Background: an idler pulley spreads the motor belt of a small drive. It turns on an axle held at one end, in the rear cover. Fitters set the belt's tension with that axle.

- The cover is 3.1 mm thick with a 6 mm hole, chamfered 0.6 mm at the inner face; an M6 flange nut, 6 mm high, sits behind it.
- Two 696 ball bearings (6 × 15 × 5, inner ring 8.9 outside) lie 3 to 8 and 9.6 to 14.6 mm ahead of the cover's inner face.
- The pulley must not creep forward off its axle when warm.
- The belt's path must change by at least 2 mm either way; 1 mm of pulley movement changes it by 1.6 mm.
- Setting and locking are done from behind, drive closed.
- The belt pulls up to 130 N, 8.4 mm ahead of the cover.
- Volume: 1,000 a year.

Two millimetres of belt path need 1.25 mm of pulley movement. I turn the bearing seats 1.5 mm off the stud's line, which gives about 2.4 mm either way as the axle turns. A slot in the stud's end takes a screwdriver, and the nut clamps the 11 mm collar to the cover.

One held end is enough. Even without the collar's support, the belt would bend the stud at the cover's face by only 130 × 8.4 / 20.9 = 52 MPa. The ball bearings bring their own races, so 42CrMo4, turned and ground, does without a hardened case.

The rear bearing is pressed on 6.006 mm against a 7.8 mm step that touches only its inner ring. That step, 1.5 mm off centre, still lies within the collar. The front bearing slides on 5.994 mm. Ahead of it, a 0.8 mm groove takes a circlip, which stops the pulley from walking off.

The model, in CadQuery:

```python
"""Idler axle. It tensions the motor belt. The idler's front bearing floats on it, behind a circlip.

z = 0 is the cover's inner face, on the stud's line; z runs to the rear, so the bearings lie at negative z.
"""

import cadquery as cq

LEAD_IN, LONG_LEAD_IN = 0.3, 0.6
SLIDE = 0.03
SNUG = 0.006  # shafts under bearings: k5 where the inner ring is pressed on, g5 where it slides
CAVITY_Z = 14
FIRST_WIDTH = 15
SECOND_WIDTH = 15
BELT_PLAY = 0.5
FLANGE_PROUD = 0.4  # the flanges that turn with the belts keep them so far off the floors that stand still
GUIDE_T = 1
IDLER_ECCENTRIC = 1.5
AXLE_COLLAR_D, AXLE_COLLAR_T, AXLE_STEP_D, AXLE_STEP_T = 11, 1.5, 7.8, 1.5
STUD_M = 6
STUD_L = 11.5
STUD_FILLET = 0.5
STUD_SLOT_W = 1
STUD_SLOT_DEPTH = 1.2
B696 = (6, 15, 5, 8.9, 12.2)
CLIP_GROOVE_D = 5.7
CLIP_GROOVE_W = 0.8
CLIP_LAND = 1
OUTPUT_AT = CAVITY_Z
PINION_AT = OUTPUT_AT + BELT_PLAY
PINION_W = SECOND_WIDTH + BELT_PLAY
GUIDE_AT = PINION_AT + PINION_W
WHEEL_AT = GUIDE_AT + GUIDE_T
WHEEL_W = FIRST_WIDTH + BELT_PLAY
MOTOR_PULLEY_W = WHEEL_W + BELT_PLAY
FLOOR_AT = WHEEL_AT + MOTOR_PULLEY_W + FLANGE_PROUD
AXLE_STEP_AT = FLOOR_AT - AXLE_COLLAR_T - AXLE_STEP_T
WHEEL_BEARING_AT = AXLE_STEP_AT - B696[2]
AXLE_STEP_Z = AXLE_STEP_AT - FLOOR_AT
AXLE_SEAT_Z = WHEEL_BEARING_AT - FLOOR_AT
IDLER_END_Z = WHEEL_AT - FLOOR_AT
CLIP_GROOVE_Z = IDLER_END_Z + CLIP_LAND


def off_centre(eccentric, d, z0, z1):
    """A length of an axle that is turned about an axis so far along x, from z0 up to z1."""
    return cq.Workplane("XY", origin=(eccentric, 0, z0)).circle(d / 2).extrude(z1 - z0)


def axle_root(eccentric):
    """A collar and a stud, and, off centre, the seat that the rear bearing is pressed on.
    The slot in the stud turns the axle, and a nut clamps the collar to the cover."""
    seat_d, stud_d = B696[0] + SNUG, STUD_M - SLIDE
    root = (
        cq.Workplane("XZ")
        .moveTo(0, -AXLE_COLLAR_T)
        .lineTo(AXLE_COLLAR_D / 2, -AXLE_COLLAR_T)
        .lineTo(AXLE_COLLAR_D / 2, 0)
        .lineTo(stud_d / 2 + STUD_FILLET, 0)
        .tangentArcPoint((stud_d / 2, STUD_FILLET), relative=False)
        .lineTo(stud_d / 2, STUD_L - LONG_LEAD_IN)
        .lineTo(stud_d / 2 - LONG_LEAD_IN, STUD_L)
        .lineTo(0, STUD_L)
        .close()
        .revolve(360, (0, 0, 0), (0, 1, 0))
    )
    slot = cq.Workplane("XY", origin=(0, 0, STUD_L)).box(2 * STUD_M, STUD_SLOT_W, 2 * STUD_SLOT_DEPTH)
    return (
        root.cut(slot)
        .union(off_centre(eccentric, AXLE_STEP_D, AXLE_STEP_Z, -AXLE_COLLAR_T))
        .union(off_centre(eccentric, seat_d, AXLE_SEAT_Z, AXLE_STEP_Z))
    )


front = (
    off_centre(IDLER_ECCENTRIC, B696[0] - SNUG, IDLER_END_Z, AXLE_SEAT_Z)
    .faces("<Z").edges().chamfer(LEAD_IN)
)
clip_groove = (
    cq.Workplane("XY", origin=(IDLER_ECCENTRIC, 0, CLIP_GROOVE_Z))
    .circle(AXLE_STEP_D / 2)
    .circle(CLIP_GROOVE_D / 2)
    .extrude(CLIP_GROOVE_W)
)

result = axle_root(IDLER_ECCENTRIC).union(front).cut(clip_groove)
```
